Needed, 100 a year: the closure of a notch 116 mm wide in the tail of a floor robot, which also carries what the user operates there. Datum: the floor under the drive axle, y rearward, z up. The chassis top is at z 42, with M4 screws coming up at x ±30, y 219. Two shell ledges have their undersides at z 199, with M4 screws coming down at x ±68, y 192. A 3 mm rubber seal, glued on the panel's top, fills the notch between the ledges and overhangs to y 239. The tail's outer line is y 260 at most. Two 12 mm drain hoses run down at x 0 and 18, y 247, in clips 18 mm high that hold their centres 13 mm off the panel, screwed on at z 72. A charging socket (16 mm thread; x -24, z 150), a key switch (16 mm; x -30, z 178) and a rocker switch (22 × 30; x 37, z 160) mount here. About 13 W of warm air must get out, and drips must stay outside.

The panel joins chassis and shells and carries switches, so I make it in 2 mm DC01, laser-cut, bent and powder coated against drips.

The hoses, held 13 mm off by their clips, put its face at y 234. Hoses and switches then stay within y 260. Cheeks on both sides follow the tail's curve back to y 256 and close the gap to the shells from z 54 to 176, with 0.5 mm to spare at each side of the notch. Above them the face is only 105 mm wide, to leave room for the bends, so 5.5 mm stays open at each side up to the flange. That is too narrow for a finger, and the rubber seal overhangs it against falling drips.

A foot turns inward on the chassis, and a top flange, 150 mm wide at its ears, reaches under both ledges. All M4 screws come from outside, and nobody can hold a nut inside, so the panel has clinch nuts at the foot, the flange and the hose clips.

Four slots of 80 × 4 mm let the warm air out and are too narrow for a finger. Socket and key switch have 16.3 mm holes.

CAD program (build123d, mm):

```python
"""Tail panel."""

import math
from build123d import *

def sin(angle): return math.sin(math.radians(angle))


def tan(angle): return math.tan(math.radians(angle))


def both(points):
    """The points and their images across the middle plane."""
    return [(side * p[0], *p[1:]) for side in SIDES for p in points]


def oblong(w, h, r=0, at=(0, 0)):
    return [(at[0] + i * w / 2, at[1] + j * h / 2, r) for i, j in ((1, -1), (1, 1), (-1, 1), (-1, -1))]


SIDES = (1, -1)
WALL = 3
BELLY_Z = 36
WAIST_Z = 121
LEDGE_Z = 202
TAIL_Y, NOTCH_X, NOTCH_Y = 260, 58, 234
LEDGE_SCREW = (68, 192)
TANK_Z = 442
CHASSIS_T = 6
FLOOR_Z = BELLY_Z + CHASSIS_T
TAIL_BOLTS, TAIL_HEM, TAIL_Z, JACK_X = both([(30, 219)]), 54, 150, -24
MAIN_AT = (37, 160)
MAIN_CUTOUT = (22, 30)
RELEASE_AT = (-30, 178)
CLINCH_HOLE = {4: 5.4, 5: 6.4}
TUB_Z = 314
DRAIN_AT = (18, -15)
DRAIN_Z = 299
HOLDER_Z = 72
SUMP_AT = (0, 76)
SUMP_H = 12
SUMP_Z = TANK_Z - SUMP_H
DRAINS = [(DRAIN_AT[0], DRAIN_Z), (SUMP_AT[0], SUMP_Z - TUB_Z + DRAIN_Z)]  # x and z of the cocks that the two drain hoses come from
HOSE_HOLDERS = [(x, HOLDER_Z) for x, _ in DRAINS]
Z = Vector(0, 0, 1)
CUT = Mode.SUBTRACT


def rounded(points):
    """A closed wire through (u, v) or (u, v, corner radius)."""
    spots, turns = [Vector(p[0], p[1]) for p in points], []
    for k, p in enumerate(points):
        here = spots[k]
        back, on = (spots[k - 1] - here).normalized(), (spots[(k + 1) % len(spots)] - here).normalized()
        radius, half = p[2] if len(p) > 2 else 0, back.get_angle(on) / 2
        run = radius / tan(half)
        turns.append((here + back * run, here + (back + on).normalized() * (radius / sin(half) - radius), here + on * run) if radius else (here,))
    edges = []
    for turn, after in zip(turns, turns[1:] + turns[:1]):
        if len(turn) > 1:
            edges.append(Edge.make_three_point_arc(*turn))
        if (after[0] - turn[-1]).length > 1e-6:
            edges.append(Edge.make_line(turn[-1], after[0]))
    return Wire(edges)


def sketch(plane, points):
    """The face inside an outline, looking along the plane's normal."""
    face = Face(rounded(points))
    return (face if face.normal_at().Z > 0 else -face).moved(plane.location)


def folded(path, t, r):
    """The section of a bent sheet that lies to the left of path, with inside radius r."""
    spots, near, far = [Vector(*p) for p in path], [], []
    for k, p in enumerate(spots):
        a = (p - spots[k - 1] if k else spots[1] - p).normalized()
        b = (spots[k + 1] - p).normalized() if k + 1 < len(spots) else a
        q, turn = p + Z.cross(a + b) * (t / (1 + a.dot(b))), round(a.cross(b).Z, 6)
        near.append((p.X, p.Y, turn and (r + t if turn > 0 else r)))
        far.append((q.X, q.Y, turn and (r if turn > 0 else r + t)))
    return near + far[::-1]


def level(z): return Plane.XY.offset(z)


def across(x): return Plane.YZ.offset(x)


def upright(y): return Plane.XZ.offset(-y)


def slab(plane, points, depth, mode=Mode.ADD):
    extrude(sketch(plane, points), amount=depth, dir=plane.z_dir, mode=mode)


def pins(plane, points, d, length, mode=Mode.ADD):
    """Round bosses on the plane, along its normal (against it for a negative length)."""
    with Locations(*[plane.location * Pos(u, v, length / 2) for u, v in points]):
        Cylinder(d / 2, abs(length), mode=mode)


def holes(plane, points, d, depth):
    pins(plane, points, d, depth, CUT)


TAIL_TOP = LEDGE_Z - WALL - 0.2

w, top, (x, y) = NOTCH_X - 0.5, TAIL_TOP, LEDGE_SCREW
with BuildPart() as p:
    slab(across(5 - w), folded([(NOTCH_Y - 23, FLOOR_Z), (NOTCH_Y, FLOOR_Z), (NOTCH_Y, top), (y - 7, top)], 2, 2), 2 * w - 10)
    slab(level(top), oblong(2 * x + 14, 14, 3, (0, y)), -2)
    slab(level(TAIL_HEM), folded([(-w, NOTCH_Y + 8), (-w, NOTCH_Y - 2), (w, NOTCH_Y - 2), (w, NOTCH_Y + 8)], 2, 2), 176 - TAIL_HEM)
    for side in SIDES:  # cheeks of the recess
        slab(across(side * w), [(NOTCH_Y + 8, TAIL_HEM), (NOTCH_Y + 14, TAIL_HEM, 3), (TAIL_Y - 1, WAIST_Z - 6, 120), (NOTCH_Y + 9, 176), (NOTCH_Y + 8, 176)], -2 * side)
    holes(level(top), both([LEDGE_SCREW]), CLINCH_HOLE[4], -2)
    holes(level(FLOOR_Z), TAIL_BOLTS, CLINCH_HOLE[4], 2)
    holes(upright(NOTCH_Y), HOSE_HOLDERS, CLINCH_HOLE[4], 2)
    holes(upright(NOTCH_Y), [(JACK_X, TAIL_Z), RELEASE_AT], 16.3, 2)
    slab(upright(NOTCH_Y), oblong(*MAIN_CUTOUT, 0.3, MAIN_AT), 2, CUT)
    for k in range(4):  # lets the computer's warm air out
        slab(upright(NOTCH_Y), oblong(80, 4, 2, (0, 88 + 10 * k)), 2, CUT)

result = p.part
```
